This frame carries two folding tools and forms one half of a pocket cutlery handle; its back lies flat against the other half. Measured from the centre of the back, with x lengthwise and y toward the spring, it takes pivot barrels at x ±42.5 (4.04 mm knurled seats, 6 x 0.8 mm heads at the back), 8 x 2 mm magnets at x ±18, a locating pin at x 35 (3.04 mm, seated 2.2 mm deep) and the other half's 2.9 mm pin, 2 mm long, at x −35. On the face it takes M2 spring screws at (±3.8, 10), 1.5 mm spring pins at (±6.5, 11) and 4.02 mm stop-pin feet at (±37.3, 5.74), which may see 700 N sideways; it is black, washed by hand, at most 30 g and 120 x 30 mm, and 10,000 are needed a year.

The mass limit points to aluminium. A slot shape 111 x 26 x 3 mm weighs about 22 g in 6061-T6 and would weigh 65 g in steel. It is milled from strip and anodised black, with the fits masked.

The back sets the thickness. Magnet pockets 2.1 mm deep sink the magnets by 0.1 and leave a 0.9 mm floor; the pin holes are 2.2 deep and leave 0.8. The barrels' counterbores are 0.9 deep, so their 0.8 mm heads stay below the back and the halves meet flat.

The hole for the other half's pin is countersunk to 4 mm, to lead it in. The stop pins' holes go right through, which gives their feet the longest grip against the side load. All holes are placed from one datum, and the spring pins' holes are held within 0.04 mm, since they set how hard the spring presses.

The part in FreeCAD (millimetres):

```python
"""Plate."""

import FreeCAD as App
import Part
from FreeCAD import Vector

PIVOT = 42.5  # from the middle to each pivot
PLATE_W, PLATE_T, PLATE_EDGE = 26, 3, 0.25
SEAT_D, HEAD_BORE, HEAD_DEPTH = 4, 6.5, 0.9  # seats for barrels and stop pins; the barrels' are counterbored
MAGNET_X = 18
MAGNET_T = 2
POCKET_D = 8.1
MAGNET_SUNK = 0.1
PIN_X, PIN_HOLE, PIN_IN, PIN_MOUTH = 35, 3, 2.2, 0.5  # blind holes for the locating pins; the one for the other half's is countersunk
STOP_X = 5.2
STOP_D = 2.48
SPRING_SCREW = dict(d=2, pitch=0.4, length=5, head=3.8, height=1.2, socket=1.75, hole=2.1, well=4, sunk=0.2)  # ISO 14581 M2 x 5, T6
TANG_FLAT = 4.5
SCREW_X, SCREW_Y = 3.8, 10
DOWEL_D = 1.5
DOWEL_X = 6.5
DOWEL_Y = 11
STOP_Y = TANG_FLAT + STOP_D / 2

r = PLATE_W / 2
outline = Part.Wire([
    Part.LineSegment(Vector(-PIVOT, -r, 0), Vector(PIVOT, -r, 0)).toShape(),
    Part.Arc(Vector(PIVOT, -r, 0), Vector(PIVOT + r, 0, 0), Vector(PIVOT, r, 0)).toShape(),
    Part.LineSegment(Vector(PIVOT, r, 0), Vector(-PIVOT, r, 0)).toShape(),
    Part.Arc(Vector(-PIVOT, r, 0), Vector(-PIVOT - r, 0, 0), Vector(-PIVOT, -r, 0)).toShape(),
])
plate = Part.Face(outline).extrude(Vector(0, 0, PLATE_T))
rims = [e for e in plate.Edges if e.BoundBox.ZLength < PLATE_T / 2]
plate = plate.makeChamfer(PLATE_EDGE, rims)

holes = []
for side in (-1, 1):
    pivot = Vector(side * PIVOT, 0, 0)
    holes.append(Part.makeCylinder(SEAT_D / 2, PLATE_T, pivot))
    holes.append(Part.makeCylinder(HEAD_BORE / 2, HEAD_DEPTH, pivot))
    holes.append(Part.makeCylinder(POCKET_D / 2, MAGNET_T + MAGNET_SUNK, Vector(side * MAGNET_X, 0, 0)))
    holes.append(Part.makeCylinder(PIN_HOLE / 2, PIN_IN, Vector(side * PIN_X, 0, 0)))
holes.append(Part.makeCone(PIN_HOLE / 2 + PIN_MOUTH, PIN_HOLE / 2, PIN_MOUTH, Vector(-PIN_X, 0, 0)))

for side in (-1, 1):
    holes.append(Part.makeCylinder(SPRING_SCREW["d"] / 2, PLATE_T, Vector(side * SCREW_X, SCREW_Y, 0)))  # M2
    holes.append(Part.makeCylinder(DOWEL_D / 2, PLATE_T, Vector(side * DOWEL_X, DOWEL_Y, 0)))
    holes.append(Part.makeCylinder(SEAT_D / 2, PLATE_T, Vector(side * (PIVOT - STOP_X), STOP_Y, 0)))

result = plate.cut(holes)
Part.show(result)
```
